In a scissor-type welding gun, two levers move the upper electrode. This part sits between them, grips the electrode arm and feeds it current and water.

Datum: pivot axis, gun closed; x towards the tips, z up, y across.
- Levers: inner faces at y = ±27, each lined with 2 mm of insulation.
- Dowels in 24 mm insulating bushes at (−58, 95) and (50, 95); M10 screws in 14 mm sleeves at (−24, 95) and (16, 95).
- Electrode arm: 36 mm round, along x at z = 95, butt at x = 110, bore 10; it must come out for replacement.
- Tip force: up to 5 kN at x = 454.
- Water at 6 bar: in through a 5 mm tube inside the arm, back round it; M10 fittings.
- Flexible shunt, 48 wide: M10 screws from below at x = −124, y = ±13, face z = 72.
- 10 kA, 5% of the time.
- 400 a year.

Current decides the material, copper, and I mill the holder from 50 mm plate, which just fills the space between the insulated levers.

The tip force loads the front dowel with 5 × 512 / 108 = 23.7 kN. Bending is worst there too: the 24 mm hole halves the 48 mm height, and the copper sees about 120 MPa at 5 kN, so the plate must be half-hard.

The electrode arm sits 65 mm deep in a bored socket. An 8 mm slit on top and two M10 screws clamp it, so it comes out with a key. The slit stops 16 mm short of the socket's floor. There an O-ring seals the arm's butt, where no slit can let water past.

Behind the floor, a 10 mm hole collects the returning water and a 5 mm one takes the inner tube. Their ports open on opposite sides, 15 mm apart, so the two fittings don't crowd each other. The tail runs back to a flat underside for the shunt.

The part in FreeCAD (millimetres):

```python
"""Upper holder."""

import math
import FreeCAD as App
import Part
from FreeCAD import Vector

LEAD = 0.5  # lead-in chamfers
CORD = 2.5
GROOVE_DEPTH = 2
PITCH = {10: 1.5}
CLEAR = {10: 11}
DRILL_POINT = 0.18  # length of a 140 degree point, in diameters
X, Y, Z = Vector(1, 0, 0), Vector(0, 1, 0), Vector(0, 0, 1)


def grid(us, vs):
    return [(u, v) for u in us for v in vs]


def point(axis, at, w):
    if axis == X:
        return Vector(w, at[0], at[1])
    if axis == Y:
        return Vector(at[0], w, at[1])
    return Vector(at[0], at[1], w)


def arcs(corners, y):
    """Start, middle and end of the rounding at each corner."""
    points = [Vector(c[0], y, c[1]) for c in corners]
    for k, here in enumerate(points):
        radius = corners[k][2] if len(corners[k]) > 2 else 0
        into = (here - points[k - 1]).normalize()
        out = (points[(k + 1) % len(points)] - here).normalize()
        if not radius:
            yield here, here, here
            continue
        turn = into.getAngle(out)
        reach = radius * math.tan(turn / 2)
        rise = (out - into).normalize() * (radius / math.cos(turn / 2) - radius)
        yield here - into * reach, here + rise, here + out * reach


def outline(corners, y):
    rounds = list(arcs(corners, y))
    edges = []
    for (start, middle, end), following in zip(rounds, rounds[1:] + rounds[:1]):
        if (end - start).Length > 1e-6:
            edges.append(Part.Arc(start, middle, end).toShape())
        edges.append(Part.LineSegment(end, following[0]).toShape())
    return Part.Face(Part.Wire(edges))


def turned(profile, axis, at):
    """A round piece along an axis, from its diameters and their places on the axis."""
    pieces = []
    for (d0, w0), (d1, w1) in zip(profile, profile[1:]):
        if w0 == w1:
            continue
        if w1 < w0:
            d0, w0, d1, w1 = d1, w1, d0, w0
        base = point(axis, at, w0)
        if d0 == d1:
            pieces.append(Part.makeCylinder(d0 / 2, w1 - w0, base, axis))
        else:
            pieces.append(Part.makeCone(d0 / 2, d1 / 2, w1 - w0, base, axis))
    piece = pieces[0]
    for other in pieces[1:]:
        piece = piece.fuse(other)
    return piece


def plain(d, axis, start, end, at):
    return turned([(d, start), (d, end)], axis, at)


def drill(d, axis, start, end, at):
    way = math.copysign(1, end - start)
    return turned([(d, start), (d, end), (0, end + way * d * DRILL_POINT)], axis, at)


def bore(d, axis, start, end, at):
    way = math.copysign(1, end - start)
    return turned([(d + 2 * LEAD, start), (d, start + way * LEAD), (d, end)], axis, at)


def tap(d, axis, start, end, at):
    way = math.copysign(1, end - start)
    core, floor = d - PITCH[d], end + way * 2 * PITCH[d]
    return turned([(d, start), (d, end), (core, end), (core, floor), (0, floor + way * core * DRILL_POINT)], axis, at)


HOLDER_HALF = 25
UPPER_AXIS_Z = 95
ELECTRODE_D, WATERWAY = 36, 10
SOCKET_DEPTH, CLAMP_LUG = 65, 44
BUTT_RING = 12  # bore of the O-ring in the socket's floor, which the arm's butt squeezes
LEVER_BOLTS, LEVER_DOWELS = grid((-24, 16), [UPPER_AXIS_Z]), grid((-58, 50), [UPPER_AXIS_Z])
TAIL_X = -142
SHUNT_SCREWS = grid([TAIL_X + 18], (-13, 13))
MOUTH = 175

floor, axis = MOUTH - SOCKET_DEPTH, (0, UPPER_AXIS_Z)
lug_top = UPPER_AXIS_Z + CLAMP_LUG
clamp_screws = grid((MOUTH - 37, MOUTH - 13), [lug_top - 13])
# The inlet feeds the inner tube, and the outlet drains the ring round it
inlet_x, outlet_x = floor - 25, floor - 10
water_ports = [(-1, (inlet_x, UPPER_AXIS_Z)), (1, (outlet_x, UPPER_AXIS_Z))]

corners = [(TAIL_X, 72), (70, 72, 30), (95, 68, 30), (MOUTH, 68, 4), (MOUTH, lug_top, 8), (120, lug_top, 8),
           (112, 120, 11), (-85, 120, 30), (TAIL_X, 102, 4)]
piece = outline(corners, -HOLDER_HALF).extrude(Vector(0, 2 * HOLDER_HALF, 0))

# Socket and waterway
cuts = [bore(ELECTRODE_D, X, MOUTH, floor, axis),
        plain(BUTT_RING + 2 * CORD, X, floor, floor - GROOVE_DEPTH, axis),
        drill(WATERWAY, X, floor, outlet_x, axis),
        drill(5, X, outlet_x, inlet_x, axis)]

# Lever bolts and dowels
cuts += [plain(14.2, Y, HOLDER_HALF, -HOLDER_HALF - 3, p) for p in LEVER_BOLTS]
cuts += [bore(24, Y, HOLDER_HALF, -HOLDER_HALF, p) for p in LEVER_DOWELS]

# Clamp screws
for p in clamp_screws:
    cuts += [plain(CLEAR[10], Y, HOLDER_HALF, 0, p), plain(10, Y, 0, -HOLDER_HALF - 3, p)]

# Water ports
for side, p in water_ports:
    cuts += [drill(8.5, Y, side * HOLDER_HALF, -side * 5, p), plain(10, Y, side * HOLDER_HALF, side * 13, p)]

# Clamp slot
slot_x, slot_z = floor + 16, UPPER_AXIS_Z + ELECTRODE_D / 2 - 1
slot = Part.makeBox(MOUTH + 10 - slot_x - 4, 8, lug_top - slot_z, Vector(slot_x + 4, -4, slot_z))
cuts.append(slot.fuse(Part.makeCylinder(4, lug_top - slot_z, Vector(slot_x + 4, 0, slot_z))))

# Shunt screws
cuts += [tap(10, Z, 72, 96, p) for p in SHUNT_SCREWS]

for cut in cuts:
    piece = piece.cut(cut)

result = piece.removeSplitter()
Part.show(result)
```
